A robot bench stands on four upright corner members, each 735 mm long between a levelling foot and the benchtop, and each must take up to 700 N when the floor leaves only two feet bearing. Measured from the lower end, 60 mm square rails butt against two adjacent faces with their axes at 30 and 705 mm; each rail end has an M12 screw on its axis, with a 19 mm head 5.5 mm high behind a 9.6 mm neck 5 mm long, which must hook into the leg and be tightened along the rail's axis with an 8 mm hexagon key. The foot's M12 stud enters the lower end centrally by 24 mm, a floor sheet under the rails is notched 1 mm clear of the leg, and 400 are needed a year for indoor use.

The rail screws decide the section. A stock 60 mm profile in 6063 has a 10 mm slot for the 9.6 mm neck, 5 mm lips to match its length, and a 20 × 6.5 mm room behind them for the head. The rails can therefore slide down to their height before they are tightened. The 700 N load is small for such a section.

The work is then sawing to 735 mm, one thread and four cross holes. The core hole is already 10.2 mm, the tapping size for M12, so the foot's thread is simply cut 30 mm deep. The cross holes lie on the rail axes at 30 and 705 mm, in both directions. They are 9.5 mm wide because an 8 mm hexagon key measures 9.24 mm over its corners. The lower ones start 25.25 mm from the end, so the 24 mm stud stops short of the key's way.

CAD program (build123d, mm):

```python
"""Leg."""

from functools import cache
from build123d import *

DOWN = (Align.CENTER, Align.CENTER, Align.MAX)
TAP_DRILL = {2: 1.6, 2.5: 2.05, 3: 2.5, 4: 3.3, 5: 4.2, 6: 5, 8: 6.8, 12: 10.2}
BENCH = (1000, 700, 15)
BENCH_HEIGHT = 800
PROFILE, SLOT, SLOT_LIP, SLOT_ROOM, PROFILE_WALL = 60, 10, 5, (20, 6.5), 2.5  # 60 series profile, slot 10
FOOT_HEIGHT = 50
FRAME_TOP = BENCH_HEIGHT - BENCH[2]
LEG_LENGTH = FRAME_TOP - FOOT_HEIGHT
CORE_THREAD, KEY_HOLE = 30, 9.5  # passes an 8 mm hexagon key


def outline(points, plane=Plane.XY):
    """A closed polygon; a third number rounds that corner."""
    with BuildSketch() as sketch:
        with BuildLine():
            Polyline([p[:2] for p in points], close=True)
        make_face()
        for x, y, radius in (p for p in points if len(p) == 3):
            fillet(sketch.vertices().sort_by_distance((x, y))[0], radius)
    face = sketch.face()
    return plane * (face if face.normal_at().Z > 0 else -face)


def bore(diameter, depth):
    Cylinder(diameter / 2, depth, align=DOWN, mode=Mode.SUBTRACT)


def radial(radius, angle, z):
    """A place at this distance from the leg's axis, angle and height, its z pointing outward."""
    return Rot(Z=angle) * Pos(radius, 0, z) * Rot(Y=90)


FLIP = Rot(X=180)


@cache
def profile_section():
    half = PROFILE / 2
    inner, side = half - PROFILE_WALL, SLOT_ROOM[0] / 2 + PROFILE_WALL
    floor = half - SLOT_LIP - SLOT_ROOM[1] - PROFILE_WALL
    void = outline([(side, inner, 1), (inner, inner, 1), (inner, side, 1), (floor, side, 1), (floor, 1.5, 1), (9, 1.5, 1),
                    (7.5, 7.5, 8), (1.5, 9, 1), (1.5, floor, 1), (side, floor, 1)])
    with BuildSketch() as section:
        RectangleRounded(PROFILE, PROFILE, 2)
        Circle(TAP_DRILL[12] / 2, mode=Mode.SUBTRACT)
        with PolarLocations(half - SLOT_LIP / 2, 4):
            Rectangle(SLOT_LIP + 1, SLOT, mode=Mode.SUBTRACT)
        with PolarLocations(half - SLOT_LIP - SLOT_ROOM[1] / 2, 4):
            RectangleRounded(SLOT_ROOM[1], SLOT_ROOM[0], 0.5, mode=Mode.SUBTRACT)
        with PolarLocations(0, 4):
            add(void, mode=Mode.SUBTRACT)
    return section.sketch


KEY_HOLES = [radial(PROFILE / 2, a, z) for a in (0, 90) for z in (PROFILE / 2, LEG_LENGTH - PROFILE / 2)]  # to the rails' connector screws

with BuildPart() as leg:
    extrude(profile_section(), LEG_LENGTH)
    with Locations(FLIP):
        bore(12, CORE_THREAD)
    with Locations(*KEY_HOLES):
        bore(KEY_HOLE, PROFILE)

result = leg.part
```
